A robot's gearmotor lies across the body, and this bracket holds it on a flat steel plate; distances are outboard from the robot's middle and up from the plate. The gearbox has a 90 mm square face at 22 mm, its axis 75.4 mm up, with a 60 mm pilot and four M6 threads on a 100 mm circle, and its 6.8 kg body reaches inboard over the foot. A 60-link chain of 12.7 mm pitch pulls down with up to 1.7 kN at 42 mm, leaning 13.8 degrees, and must be tightened by raising the gearbox; its opening in the plate starts at 30 mm. The plate has M6 threads at 0 and -66 mm, 36 mm to each side of the axis, a triangular web will be welded to each side edge, and 100 are needed a year.

An L of 4 mm steel, laser cut and folded once, gives a foot under the motor and an upright against the gearbox. The upright's outer face is at 26 mm, clear of the chain's opening.

The chain pulls down outside the foot, so it presses on the foot's outer edge, and the screws hold the rest down. It acts 18 mm from the upright's middle, which gives 31 Nm. Alone, the 104 mm wide upright would see 110 MPa and lean outward, and the chain would go out of line. The side edges are left straight for the webs that hold it square.

Pilot hole and screw holes are upright slots with 6 mm of slide. From the middle, 3 mm of lift takes up about 5.8 mm of chain, or 0.8% of wear. The foot's four plain 6.6 mm holes need no adjustment.

The model, in OpenSCAD:

```openscad
// Motor bracket.

$fn = 96;
eps = 0.01;

SIDES = [1, -1];  // left, right
CLEAR_6 = 6.6;  // clearance hole
SKIRT_Z = 250;
TUBE = 25;
TRAY_T = 2;
BASE_Z = SKIRT_Z + TRAY_T;
BASE_TOP = BASE_Z + TUBE;
WHEEL_R = 80;
BELT_T = 12;
LUG_H = 16;
AXLE_Z = WHEEL_R + BELT_T + LUG_H;
BIG_TEETH = 26;
CHAIN_CENTRES = 255.8;
CHAIN_LEAN = 360 / BIG_TEETH;
MOTOR_Z = AXLE_Z + CHAIN_CENTRES * cos(CHAIN_LEAN);
GEARBOX_X = 22;
GEARBOX_PILOT = 60;
GEARBOX_PCD = 100;
GEARBOX_SCREWS = [for (a = SIDES, b = SIDES) [a, b] * GEARBOX_PCD / pow(2, 1.5)];
BRACKET_T = 4;
BRACKET_W = 104;
BRACKET_FOOT = -80;
BRACKET_TOP = 52;
BRACKET_SLOT = 6;
BRACKET_SCREWS = [for (x = [0, -66], y = [-36, 36]) [x, y]];
BED_T = 4;
BED_TOP = BASE_TOP + BED_T;

height = MOTOR_Z - BED_TOP;
face = GEARBOX_X + BRACKET_T;

function arc(c, r, from, to, n = 24) =
    [for (i = [0:n]) let (a = from + (to - from) * i / n) c + r * [cos(a), sin(a)]];

// The section of a sheet of thickness t, bent up at x = end with inside radius r.
module bent(t, r, start, end, top) {
    centre = [end - r - t, r + t];
    polygon(concat(
        [[start, 0]],
        arc(centre, r + t, -90, 0),
        [[end, top], [end - t, top]],
        arc(centre, r, 0, -90),
        [[start, t]]
    ));
}

// An upright slot, with its length between the centres of its ends.
module slot(length, d) {
    hull()
        for (s = SIDES)
            translate([0, s * length / 2])
                circle(d = d);
}

// the gearbox slides in the slots to tighten the chain
difference() {
    rotate([90, 0, 0])
        linear_extrude(BRACKET_W, center = true)
            bent(BRACKET_T, BRACKET_T, BRACKET_FOOT, face, height + BRACKET_TOP);

    for (p = BRACKET_SCREWS)
        translate([p[0], p[1], -eps])
            cylinder(d = CLEAR_6, h = BRACKET_T + 2 * eps);

    translate([GEARBOX_X - eps, 0, height])
        rotate([90, 0, 90])
            linear_extrude(BRACKET_T + 2 * eps) {
                slot(BRACKET_SLOT, GEARBOX_PILOT + 0.3, $fn = 192);
                for (p = GEARBOX_SCREWS)
                    translate(p)
                        slot(BRACKET_SLOT, CLEAR_6);
            }
}
```
